In a three-finger gripper, this part sits on the front of the motor and carries the three posts on which the fingers pivot. Datum: the motor's front face and axis.

Requirements:
- Locate on the motor's pilot, 22 across and 2 high. The motor has four screw holes on a 31 mm square; M3 cap screws pass down through the two at (15.5, -15.5) and (-15.5, 15.5), heads on this part.
- Carry posts at 36.5 mm radius, at 30, 150 and 270 degrees. Each foot is 7.5 radially by 14.6 across, with a square-ended tenon 5.54 x 8 (across) x 1 high.
- Two M4 x 10 screws hold each post from below, 8 mm apart across the radius. They need at least 6 mm of thread in the post.
- Each post presses down with up to 130 N.
- Three stop screws land on the upper face at 14.5 mm radius, in line with the posts.
- Posts must stand square within half a degree.
- 1,000 a year.

Everything here lies in one plane, so I cut it from 3.42 mm aluminium plate by laser, then machine the bore, holes and mortises in one set-up so that they agree with each other.

A hexagon 51 across flats sits on the motor, and three lobes as wide as the posts reach out to 40 mm radius. At a lobe's root 130 N acts on 11 mm: 1,430 N mm over 14.6 x 3.42² / 6 gives 50 MPa, easy for 6061-T6. Fillets of 2.5 mm ease the inner corners. The plate leaves 6.6 mm of each M4 screw in its post.

Screws alone would let a post twist in their clearance. A mortise 5.6 wide gives its tenon 0.06 mm of play over 8 mm, about 0.4 degrees. It is 12.2 long with 2.1 mm corners, so that the straight sides are the full 8 mm. The centre bore is 22.1.

The part in CadQuery (millimetres):

```python
"""Base plate."""

import math
import cadquery as cq

M3_CLEAR = 3.4
M4_CLOSE = 4.3
LEAD_IN = 0.3  # chamfer at the mouth of a hole
EDGE = 0.3  # edge break
FINGER_ANGLES = (270, 30, 150)
MOTOR_PITCH = 31
BASE_T = 3.42  # stock plate
BASE_AF = 51
BASE_CORNER_R = 7
BASE_NOTCH_R = 2.5
LOBE_CORNER_R = 0.5
PILOT_BORE = 22.1
PIVOT_R = 36.5
POST_T = 7.5
HINGE_W = 14.6  # width of the posts' feet, and so of the lobes
POST_SCREW_PITCH = 8
MORTISE_W, MORTISE_L, MORTISE_R, MORTISE_DEPTH = 5.6, 12.2, 2.1, 1.2  # under each post
LOBE_R = PIVOT_R + POST_T / 2
MOTOR_HOLES = [(x * MOTOR_PITCH / 2, y * MOTOR_PITCH / 2) for x, y in ((1, -1), (1, 1), (-1, 1), (-1, -1))]


def polar(radius, angle, across=0):
    """The point at that radius and angle, moved sideways by across."""
    a = math.radians(angle)
    return (radius * math.cos(a) - across * math.sin(a), radius * math.sin(a) + across * math.cos(a))


FOOT_HOLES = [(0, side * POST_SCREW_PITCH / 2) for side in (-1, 1)]
POST_HOLES = [polar(PIVOT_R, a, y) for a in FINGER_ANGLES for _, y in FOOT_HOLES]


def base_blank():
    blank = (
        cq.Workplane("XY")
        .polygon(6, BASE_AF / math.cos(math.radians(30)))
        .extrude(BASE_T)
        .edges("|Z")
        .fillet(BASE_CORNER_R)
    )
    lobe = (
        cq.Workplane("XY")
        .box(LOBE_R, HINGE_W, BASE_T, centered=(False, True, False))
        .edges("|Z")
        .fillet(LOBE_CORNER_R)
    )
    for angle in FINGER_ANGLES:
        blank = blank.union(lobe.rotate((0, 0, 0), (0, 0, 1), angle))
    notch = math.hypot(BASE_AF / 2, HINGE_W / 2)
    return (
        blank.edges("|Z")
        .filter(lambda e: abs(math.hypot(e.Center().x, e.Center().y) - notch) < 1e-4)
        .fillet(BASE_NOTCH_R)
    )


plate = (
    base_blank()
    .faces("|Z")
    .edges()
    .chamfer(EDGE)
    .faces(">Z")
    .workplane(origin=(0, 0, BASE_T))
    .hole(PILOT_BORE)
    .pushPoints(MOTOR_HOLES)
    .hole(M3_CLEAR)
)

mortise = (
    cq.Workplane("XY", origin=(PIVOT_R, 0, BASE_T))
    .rect(MORTISE_W, MORTISE_L)
    .extrude(-MORTISE_DEPTH)
    .edges("|Z")
    .fillet(MORTISE_R)
)
for angle in FINGER_ANGLES:
    plate = plate.cut(mortise.rotate((0, 0, 0), (0, 0, 1), angle))

post_holes = cq.Workplane("XY").pushPoints(POST_HOLES).circle(M4_CLOSE / 2).extrude(BASE_T)
plate = plate.cut(post_holes)

result = (
    plate.edges("%CIRCLE")
    .filter(lambda e: abs(2 * e.radius() - PILOT_BORE) < 1e-4)
    .chamfer(LEAD_IN)
)
```
